- The upper half of a clamp that holds a motor mount on the end of a multirotor's arm.
- Datum: motor axis at x = 0, arm tube's centre line at z = 0; the arm comes from −x.
- Tube: 25 mm laminate, ending at x = −34.
- Lower half: joint face at z = −0.5, M2.5 threads at x = −64.5 and −32.5, y = ±15.5. It grips the tube from x = −70.
- Motor: up to 49 mm across, turning about the datum axis above z = 2.
- Load: 29 N thrust up at the motor, so about 1.5 N m about the clamp's middle. The tube must not turn or slip.
- Mass counts, as it sits at the arm's end.
- Outdoors. 3,200 a year, a quarter of them orange.

A clamp must close on the tube before its faces meet, so this half starts at z = 0.5 and leaves a 1 mm gap. It is milled from 6061-T6 and anodised, which also gives the two colours.

The 25 mm saddle is cut from the end. Over it stands a crown 25 mm wide, 1.5 mm thick at the top. Four ears with their tops at z = 9 carry the M2.5 screws in 2.8 mm holes; between them the edge drops to z = 6.5 to save mass. Four slanted slots of 16 x 3.5 mm lighten the crown.

The front stops at x = −25, which clears a 49 mm motor by 0.5 mm. Its 2 mm wall has an arched opening. A 2.5 mm cross hole passes through both sides of the crown.

CAD program (build123d, mm):

```python
"""Mount cap. The upper half of the tube clamp: a slotted crown between four ears."""

from build123d import *

CLEAR = {2.5: 2.8, 3: 3.4, 4: 4.2}
CORNER, WIDE_CORNER = 1.6, 3.2  # inside corners, for a 3 mm and a 6 mm cutter
TUBE_D = 25
CLAMP_REAR = -70
CLAMP_WALL = -27
CLAMP_FRONT = -25
CLAMP_HALF = 14
CLAMP_GAP = 1
CLAMP_SCREWS_X, CLAMP_SCREW_Y, CLAMP_BOSS = (-64.5, -32.5), 15.5, 3.2
CAP_TOP, CAP_HALF, CAP_EAR, CAP_LEDGE, CAP_CHAMFER, CAP_BROW, CAP_ARCH = 14, 12.5, 9, 6.5, 2, 2.5, 10
CAP_SLOT, CAP_SLOT_X, CAP_SLOT_PITCH, CAP_SLOT_SLANT, CAP_SLOTS = (16, 3.5), -61.5, 8.7, 10, 4
CAP_SCALLOP, CAP_SIGHT_HOLE, CAP_SIGHT_D = (20, 10), (-48.5, 9.7), 2.5
DOWN = (Align.CENTER, Align.CENTER, Align.MAX)
CLAMP_HOLES = [(x, y) for x in CLAMP_SCREWS_X for y in (-CLAMP_SCREW_Y, CLAMP_SCREW_Y)]
CLAMP_MIDDLE = sum(CLAMP_SCREWS_X) / 2


def rounded(points, radius=CORNER):
    """A polygon with all its corners rounded."""
    area = sum(a[0] * b[1] - b[0] * a[1] for a, b in zip(points, points[1:] + points[:1]))
    with BuildSketch() as shape:
        Polygon(*(points if area > 0 else points[::-1]), align=None)
        if radius:
            fillet(shape.vertices(), radius)
    return shape.sketch


def twofold(half):
    """An outline from its half above the X axis."""
    return half + [(x, -y) for x, y in half[::-1] if y]


def drill(places, d, depth):
    """Holes in the part being built, down each place's Z."""
    with Locations(*places):
        Cylinder(d / 2, depth, align=DOWN, mode=Mode.SUBTRACT)


def facing(point, way):
    """A place whose Z points this way, out of a face."""
    return Plane(point, z_dir=way).location


def clamp_rim(half):
    """One side of the tube clamp in plan, from the front back, swelling round each screw."""
    rear, front = CLAMP_SCREWS_X
    out, ramp = CLAMP_SCREW_Y + CLAMP_BOSS, 2 + (CLAMP_SCREW_Y + CLAMP_BOSS - half) * 1.2
    return [(front + 2, out), (front - 2, out), (front - ramp, half), (rear + ramp, half), (rear + 2, out), (rear - 2, out), (CLAMP_REAR, CLAMP_HALF)]


def saddle(end):
    """Cuts the tube's seat in the part being built."""
    drill([facing((CLAMP_REAR, 0, 0), (-1, 0, 0))], TUBE_D, end - CLAMP_REAR)


CAP_CROWN = twofold([(CLAMP_FRONT, CAP_HALF - 3), (CLAMP_FRONT - 3, CAP_HALF), (CLAMP_REAR, CAP_HALF)])
CAP_SLOT_PLACES = [Location((CAP_SLOT_X + k * CAP_SLOT_PITCH, 0), 90 + CAP_SLOT_SLANT) for k in range(CAP_SLOTS)]


def cap_rim():
    return rounded(twofold([(CLAMP_FRONT, CLAMP_HALF), *clamp_rim(CLAMP_HALF)]), 2.1)


with BuildPart() as part:
    with BuildSketch(Plane.XY.offset(CLAMP_GAP / 2)):
        add(rounded(CAP_CROWN, 0))
    extrude(amount=CAP_TOP - CLAMP_GAP / 2)
    chamfer(part.edges().group_by(Axis.Z)[-1].sort_by(Axis.X)[1:], CAP_CHAMFER)
    with BuildSketch(Plane.XZ):
        Polygon((CLAMP_FRONT - CAP_BROW, CAP_TOP), (CLAMP_FRONT, CAP_TOP - CAP_BROW), (CLAMP_FRONT, CAP_TOP), align=None)
    extrude(amount=CAP_HALF, both=True, mode=Mode.SUBTRACT)
    with BuildSketch(Plane.XY.offset(CLAMP_GAP / 2)):
        add(cap_rim())
    extrude(amount=CAP_EAR - CLAMP_GAP / 2)
    with BuildSketch(Plane.XY.offset(CAP_LEDGE)):
        with Locations(*[(CLAMP_MIDDLE, y * (CAP_HALF + CAP_SCALLOP[1] / 2)) for y in (-1, 1)]):
            RectangleRounded(*CAP_SCALLOP, WIDE_CORNER)
    extrude(amount=CAP_EAR - CAP_LEDGE, mode=Mode.SUBTRACT)
    saddle(CLAMP_WALL)
    drill([facing((CLAMP_FRONT, 0, 0), (1, 0, 0))], 2 * CAP_ARCH, CLAMP_FRONT - CLAMP_WALL)
    with BuildSketch():
        with Locations(*CAP_SLOT_PLACES):
            SlotOverall(*CAP_SLOT)
    extrude(amount=CAP_TOP, mode=Mode.SUBTRACT)
    drill([(x, y, CAP_EAR) for x, y in CLAMP_HOLES], CLEAR[2.5], CAP_EAR)
    drill([facing((CAP_SIGHT_HOLE[0], CAP_HALF, CAP_SIGHT_HOLE[1]), (0, 1, 0))], CAP_SIGHT_D, 2 * CAP_HALF)

result = part.part
```
